- Sits on a wheel shaft between a roller bearing and the shaft's collar, and sets the bearing's position.
- Measured from the bearing's side face: the collar starts at 67 mm.
- Shaft diameter 100.02; collar 128, with a fillet of R6 at its foot.
- The bearing housing reaches to 57, and its seal runs on a diameter of 115.
- The ring turns with the shaft. An end screw clamps the stack with about 50 kN.
- Grease inside, dust and splashes outside.
- Four per cart, 160 a year.

The trouble lies at the collar. To pass its R6 fillet, the ring needs an inside chamfer of 6.5 mm, which opens the bore to 113.1. On a plain 115 mm ring, that would leave a land less than 1 mm wide. So the last 8 mm grow to a flange of 128 mm, as large as the collar. Its land is about 6 mm wide and takes 50 kN at some 21 MPa.

The flange starts at 59 mm, 2 mm clear of the housing. Up to there the outside stays at 115 for the seal.

The bore of 100.1 slides over the seat with 0.08 mm of play. C45 is hard enough for the clamping and the seal. The ring is turned from tube, and the chamfer is bored in a second chucking. Blackening slows rust.

The part in build123d (millimetres):

```python
"""Shoulder ring."""

from typing import NamedTuple
from build123d import *

class Turned(NamedTuple):
    """A round piece from start along z. Each row is (diameter, end), or (diameter, end, diameter at the end) for a cone.
    Each blend is (diameter, z, radius), and rounds the corner of the outside that lies there."""

    start: float
    outside: list
    inside: list = []
    edge: float = 1
    blends: list = []


BEARING_BORE = 100
SPACER_D = 115
SPACER_L = 67
COLLAR_D, COLLAR_R, RING_FLANGE_T = 128, 6, 8
SPACER_BORE, RING_CHAMFER = BEARING_BORE + 0.1, COLLAR_R + 0.5
SHOULDER_RING = Turned(0, [(SPACER_D, SPACER_L - RING_FLANGE_T), (COLLAR_D, SPACER_L)], [(SPACER_BORE, SPACER_L - RING_CHAMFER), (SPACER_BORE, SPACER_L, SPACER_BORE + 2 * RING_CHAMFER)])


def contour(start, rows, edge, inside=False, blends=()):
    """The (radius, z) corners of a row of diameters, with each edge that stands out chamfered, unless it is to be blended."""
    points, z = [], start
    for d, end, *last in rows:
        points += [(d / 2, z), ((last or [d])[0] / 2, end)]
        z = end
    points = [p for p, q in zip(points, [None, *points]) if p != q]
    beyond = 1e3 if inside else -1e3
    chain, corners = [Vector(beyond, start), *map(Vector, points), Vector(beyond, z)], []
    for a, b, c in zip(chain, chain[1:], chain[2:]):
        u, v = (b - a).normalized(), (c - b).normalized()
        if edge and u.cross(v).Z * (-1 if inside else 1) > 0.75 and all(b != Vector(d / 2, height) for d, height, _ in blends):
            size = min(edge, (b - a).length / 2.5, (c - b).length / 2.5)
            corners += [b - u * size, b + v * size]
        else:
            corners.append(b)
    return [(p.X, p.Y) for p in corners]


def half_section(piece):
    outside = contour(piece.start, piece.outside, piece.edge, blends=piece.blends)
    inside = contour(piece.start, piece.inside, piece.edge, True) if piece.inside else [(0, piece.start)]
    end = outside[-1][1]
    if inside[-1][1] < end:  # a solid piece, or a blind bore
        if piece.inside:
            inside = contour(piece.start, [*piece.inside, (0, end)], piece.edge, True)[:-3]
            inside[-1] = (0, inside[-1][1])
        inside.append((0, end))
    with BuildSketch(Plane.XZ, mode=Mode.PRIVATE) as section:
        Polygon(*outside, *reversed(inside), align=None)
        for d, z, radius in piece.blends:
            fillet(section.vertices().sort_by_distance((d / 2, z))[0], radius)
    return section.sketch


piece = SHOULDER_RING

with BuildPart() as part:
    revolve(half_section(piece), Axis.Z)

result = part.part
```
